A drone's camera gimbal hangs from this plate, which rests on four soft dampers so that rotor vibration does not reach the picture. Measured from the pan axis, the dampers are at x = ±50, y = ±33 mm; each has a groove 7.5 mm in diameter and 2.5 mm wide for the plate. The pan motor fits underneath, with four M3 threads on a 30 mm circle at 45° to the axes. A slip ring drops in from above: body 12.5 mm, flange 23 mm, two M2 clearance holes 18 mm apart on x. Fixed hexagonal posts, 8 mm across flats, stand at x = ±36, y = ±8, and a box lies 15 mm above the plate's underside. Gimbal and camera weigh 1.3 kg, and landings reach 3 g. The yearly need is 100.

The dampers' groove fixes the sheet at 2.5 mm. I laser cut it from 5052-H32, which also takes a tight bend.

A 50 mm hub carries the motor, and four arms 13 mm wide run to the dampers. In a 3 g landing each damper carries 9.6 N, about 35 mm from the hub: 0.34 N m over 13.5 mm³, or 25 MPa. That is far below the sheet's yield. Wider arms would close in on the fixed posts, which are only about 2 mm away, and the plate has to move.

The 13 mm bore passes the slip ring's body. Two M2 threads hold its flange, and four 3.4 mm holes take the motor's screws from above, just outside the flange.

At the front, a tab 54 mm wide turns up to 12 mm, below the box's level, with an inside radius equal to the sheet's thickness. It has three holes, drilled after bending because they lie close to the bend.

CAD program (FreeCAD, mm):

```python
"""Floating plate."""

import math
import FreeCAD as App
import Part
from FreeCAD import Vector


def polar(radius, angle):
    return radius * math.cos(math.radians(angle)), radius * math.sin(math.radians(angle))


def ring(diameter, count, first=45):
    return [polar(diameter / 2, first + 360 * k / count) for k in range(count)]


def both(*points):
    """Each point and its twin across x = 0."""
    return [(side * x, *rest) for x, *rest in points for side in (1, -1)]


CLEAR = {2: 2.4, 3: 3.4, 4: 4.5}
DAMPER_D = 15
DAMPER_NECK = 7.5
DAMPERS = both((50, -33), (50, 33))
DAMPER_T = 2.5
FLOAT_FRONT = 42
FLOAT_TAB = (54, 12)
TAB_HOLES = [(-14, 5), (4, 3), (14, 5)]
GM_D = 45
GM_BORE = 13
GM_PCD = 30
SLIP_PCD = 18
REAR = Vector(0, 1, 0)
RIGHT = Vector(1, 0, 0)
UP = Vector(0, 0, 1)


def flange(t, leg, width, angle=90):
    """A bend of radius t and its straight leg, beginning on y = 0 and turning up toward +y."""
    axis = Vector(0, 0, 2 * t)
    profile = Part.Face(Part.makePolygon([
        Vector(-width / 2, 0, 0),
        Vector(-width / 2, 0, t),
        Vector(width / 2, 0, t),
        Vector(width / 2, 0, 0),
        Vector(-width / 2, 0, 0),
    ]))
    bend = profile.revolve(axis, RIGHT, angle)
    straight = Part.makeBox(width, leg, t, Vector(-width / 2, 0, 0))
    straight.rotate(axis, RIGHT, angle)
    return bend.fuse(straight)


def damper_cross(hub, arm):
    cross = [Part.makeCylinder(hub / 2, DAMPER_T)]
    for x, y in DAMPERS:
        length = math.hypot(x, y)
        bar = Part.makeBox(length, arm, DAMPER_T, Vector(-length, -arm / 2, 0))
        seat = Part.makeCylinder(DAMPER_D / 2 + 0.5, DAMPER_T, Vector(-length, 0, 0))
        for piece in (bar, seat):
            piece.rotate(Vector(0, 0, 0), UP, math.degrees(math.atan2(-y, -x)))
            cross.append(piece)
    return cross[0].multiFuse(cross[1:])


SLIP_SCREWS = ring(SLIP_PCD, 2, 0)


def float_plate(reach):
    cross = damper_cross(GM_D + 5, 13)
    front = Part.makeBox(FLOAT_TAB[0], reach, DAMPER_T, Vector(-FLOAT_TAB[0] / 2, -reach, 0))
    holes = [Part.makeCylinder(GM_BORE / 2, DAMPER_T)]
    for x, y in DAMPERS:
        holes.append(Part.makeCylinder(DAMPER_NECK / 2, DAMPER_T, Vector(x, y, 0)))
    for x, y in ring(GM_PCD, 4):
        holes.append(Part.makeCylinder(CLEAR[3] / 2, DAMPER_T, Vector(x, y, 0)))
    return cross.fuse(front).removeSplitter().cut(holes)


TAB_HOLE_Z = 8

plate = float_plate(FLOAT_FRONT)
tab = flange(DAMPER_T, FLOAT_TAB[1] - 2 * DAMPER_T, FLOAT_TAB[0])
tab.rotate(Vector(0, 0, 0), UP, 180)
tab.translate(Vector(0, -FLOAT_FRONT, 0))
plate = plate.fuse(tab).removeSplitter()

holes = []
for x, d in TAB_HOLES:
    start = Vector(x, -FLOAT_FRONT - 2 * DAMPER_T, TAB_HOLE_Z)
    holes.append(Part.makeCylinder(d / 2, DAMPER_T, start, REAR))
for x, y in SLIP_SCREWS:
    holes.append(Part.makeCylinder(1, DAMPER_T, Vector(x, y, 0)))

result = plate.cut(holes)
Part.show(result)
```
